This is the floor of a table-top charcoal pizza oven. It carries the baking stone and ties the shell together. Heights are from its deck, lengths from its front edge.

- Stone: 381 x 381 x 12 mm, corners R12, about 30 N, with 20 N of food on it. It needs 1 to 3 mm play a side, its top 0 to 2 mm above the deck, and must not slide back into the fire, which starts 430 mm from the front edge.
- The stone must be easy to lift out.
- Shell skirts stand 452.4 mm apart inside and end 15 mm below the deck; they are welded on.
- The inner roof's feet stand on the deck, 205 to 225 mm either side of the middle.
- A 1 mm sill is welded on top of the deck's first 16 mm, 201 mm to either side of the middle.
- The fire box hangs from the underside of the deck's last 15 mm.
- A leg beam is welded below, on two strips 31 to 44 mm either side of a line at 79 mm.
- Stone at 370 °C; outdoors; 50,000 a year.

One pressing can do all of this, and 50,000 a year pays for the tool. I use 1 mm DC01 with stove paint.

The seat is 386 mm square, which gives the stone 2.5 mm a side. Its corners are R18, so an R12 stone clears them by about 1 mm. They touch the stone before the straight walls do: the radii differ by 6 mm and their centres lie 3.5 mm apart each way, so the stone can shift √(6² - 3.5²) - 3.5 = 1.4 mm straight to a side, still within the 1 to 3 mm. It is 16 mm deep, and four ribs 5 mm high carry the stone, so it reaches from 16 - 5 = 11 mm below the deck to 1 mm above it. The seat's rear corners stop the stone from sliding into the fire.

The ribs also stiffen the floor. They are spaced so that the two strips for the leg beam stay flat. A 60 mm hole in the middle lets a finger push the stone up.

The side flanges run 15 mm down, the full overlap with the skirts, for spot welds. The front and rear edges stay flat, so the sill lies flush on the deck and the fire box's flange flush under it. The lip of the seat has a 5 mm radius and the root 2.5 mm, for drawing.

The model, in FreeCAD:

```python
"""Floor pan.

The origin is in the middle of the deck's upper face, 215 mm behind its front edge; +Y points to the fire, +Z up.
DECK_Z and SKIRT_Z are heights above the table, DECK_Y0 and DECK_Y1 lengths from the front of the oven's body.
"""

from math import radians, tan
import FreeCAD as App
import Part
from FreeCAD import Vector

SKIN = 0.8
BASE_T = 1.0
DRAW_R = 2
ARCH_W = 454
SKIRT_Z = 216
INSIDE_W = ARCH_W - 2 * SKIN
STONE = 381
STONE_PLAY = 2.5
DECK_Z, DECK_Y0, DECK_Y1 = 231, 3, 433
SEAT_DEPTH, SEAT_R, SEAT_ROOT_R, SEAT_LIP_R, VENT_D = 16, 18, 2.5, 5, 60
RIB_H, RIB_W, RIB_SLOPE, RIB_R = 5, 30, 30, 5
RIBS, RIB_L = (-140, -65, 65, 140), 320
SEAT = STONE + 2 * STONE_PLAY
DECK_L = DECK_Y1 - DECK_Y0


def block(length, width, bottom, top):
    """A box centred on the Z axis, between two heights."""
    return Part.makeBox(length, width, top - bottom, Vector(-length / 2, -width / 2, bottom))


def flats(shape, z):
    """The level faces at height z."""
    return [
        f
        for f in shape.Faces
        if isinstance(f.Surface, Part.Plane) and all(abs(v.Z - z) < 1e-4 for v in f.Vertexes)
    ]


def inner_edges(face):
    """The edges of the openings in a face."""
    outer = face.OuterWire
    return [e for w in face.Wires if not w.isSame(outer) for e in w.Edges]


def slot(length, width, y, z):
    """The outline of a slot along X, with its overall length."""
    r, x = width / 2, (length - width) / 2
    a, b = Vector(-x, y - r, z), Vector(x, y - r, z)
    c, d = Vector(x, y + r, z), Vector(-x, y + r, z)
    return Part.Wire([
        Part.LineSegment(a, b).toShape(),
        Part.Arc(b, Vector(x + r, y, z), c).toShape(),
        Part.LineSegment(c, d).toShape(),
        Part.Arc(d, Vector(-x - r, y, z), a).toShape(),
    ])


def basin(deck, well, depth, below=0):
    """What lies under a deck with a drawn well: under its upper face, or under a face so far below."""
    hollow = block(well[0] + 2 * below, well[1] + 2 * below, -depth - below, 0)
    corners = [e for e in hollow.Edges if e.BoundBox.ZLength > depth / 2]
    hollow = hollow.makeFillet(SEAT_R + below, corners)
    form = block(deck[0], deck[1], -2 * depth, -below).cut(hollow)
    form = form.makeFillet(SEAT_ROOT_R + below, flats(form, -depth - below)[0].Edges)
    lip = inner_edges(flats(form, -below)[0])
    return form.makeFillet(SEAT_LIP_R - below, lip)


def floor_form(below=0):
    """What lies under the floor pan's upper face, or under a face so far below it."""
    floor, shrink = -SEAT_DEPTH - below, 2 * below * tan(radians(RIB_SLOPE / 2))
    form = basin((INSIDE_W - 2 * below, DECK_L), (SEAT, SEAT), SEAT_DEPTH, below)
    sides = [
        e
        for e in flats(form, -below)[0].Edges
        if abs(e.CenterOfMass.x) > INSIDE_W / 2 - 2 * BASE_T
    ]
    form = form.makeFillet(DRAW_R + BASE_T - below, sides)
    less = shrink + 2 * RIB_H / tan(radians(RIB_SLOPE))
    for y in RIBS:
        foot = slot(RIB_L - shrink, RIB_W - shrink, y, floor)
        crest = slot(RIB_L - less, RIB_W - less, y, floor + RIB_H)
        form = form.fuse(Part.makeLoft([foot, crest], True, True))
    form = form.removeSplitter()
    crests = [e for f in flats(form, floor + RIB_H) for e in f.Edges]
    form = form.makeFillet(RIB_R - below, crests)
    roots = inner_edges(flats(form, floor)[0])
    return form.makeFillet(RIB_R + below, roots)


# The stone lies on four ribs; a finger through the vent lifts it out of its seat
skirt_top = SKIRT_Z - DECK_Z
skirt_cut = [
    block(4 * BASE_T, DECK_L, skirt_top - 2 * SEAT_DEPTH, skirt_top).translated(Vector(x, 0, 0))
    for x in (-INSIDE_W / 2, INSIDE_W / 2)
]
vent = Part.makeCylinder(VENT_D / 2, 2 * SEAT_DEPTH, Vector(0, 0, -2 * SEAT_DEPTH))

result = floor_form().cut(floor_form(BASE_T)).cut(skirt_cut).cut(vent).removeSplitter()
Part.show(result)
```
